- Shows 0 to 100 points in one turn over a white dial, readable to one point.
- Datum: the shaft's axis. The ticks are 0.3 mm wide and end at radius 26.4 mm. Long ones start at 23.3 mm and short ones at 24.9 mm, in turn.
- A brass hub carries it: a 2.0 mm round neck, with a 3.4 mm flange in front and a 2.6 mm rim behind.
- Its back face runs 0.8 mm above the dial. The window is at least 2.0 mm above the dial, and a surrounding ring has a radius of 26.5 mm.
- A hairspring holds the gears to one flank with only about 0.014 N·mm at this shaft (0.074 x 11 / 58 at zero), so the pointer's weight must not upset it in any position.
- It snaps back to zero when the gauge is lifted suddenly.
- Indoor use. 8,000 a year.

Low weight matters most here, because the hairspring is weak and the pointer stops hard. I stamp it from 0.2 mm aluminium 5052-H32 and paint it black to stand out on the white dial.

The blade narrows from 1.2 mm at the eye to 0.3 mm at the tip, the width of a tick. It reaches 25.5 mm, which overlaps even the short ticks by 0.6 mm and leaves 0.9 mm of them in view. The tip clears the surrounding ring by 1.0 mm.

A spade-shaped tail, 8.2 mm long, balances part of the blade. The rest is harmless: 0.016 g centred 5.7 mm off the axis gives 0.0009 N·mm, about a fifteenth of the hairspring's torque.

The eye is 3.0 mm wide round a 2.0 mm hole. That leaves a web of nearly 0.5 mm for the hub to be riveted against, over twice the sheet's thickness, and the hub's flange covers it.

The model, in CadQuery:

```python
"""Pointer."""

import cadquery as cq

POINTER_HALF = [(0.2, -8.2, 0.2), (0.8, -7.4, 0.2), (0.4, -5.9, 1), (0.6, -1.5, 0.2),  # spade tail
                (1.5, -0.6, 1), (1.5, 0.6, 1), (0.6, 1.5, 0.2), (0.15, 25.5, 0.1)]  # eye and blade
POINTER_T, POINTER_HOLE = 0.2, 2


def mirrored(half):
    """A whole outline from its right half."""
    return half + [(-x, *rest) for x, *rest in reversed(half)]


corners = mirrored(POINTER_HALF)
pointer = cq.Workplane("XY").polyline([c[:2] for c in corners]).close().extrude(POINTER_T)
for x, y, size in corners:
    pointer = pointer.edges(cq.selectors.NearestToPointSelector((x, y, POINTER_T / 2))).fillet(size)

result = pointer.cut(cq.Workplane("XY").circle(POINTER_HOLE / 2).extrude(POINTER_T))
```
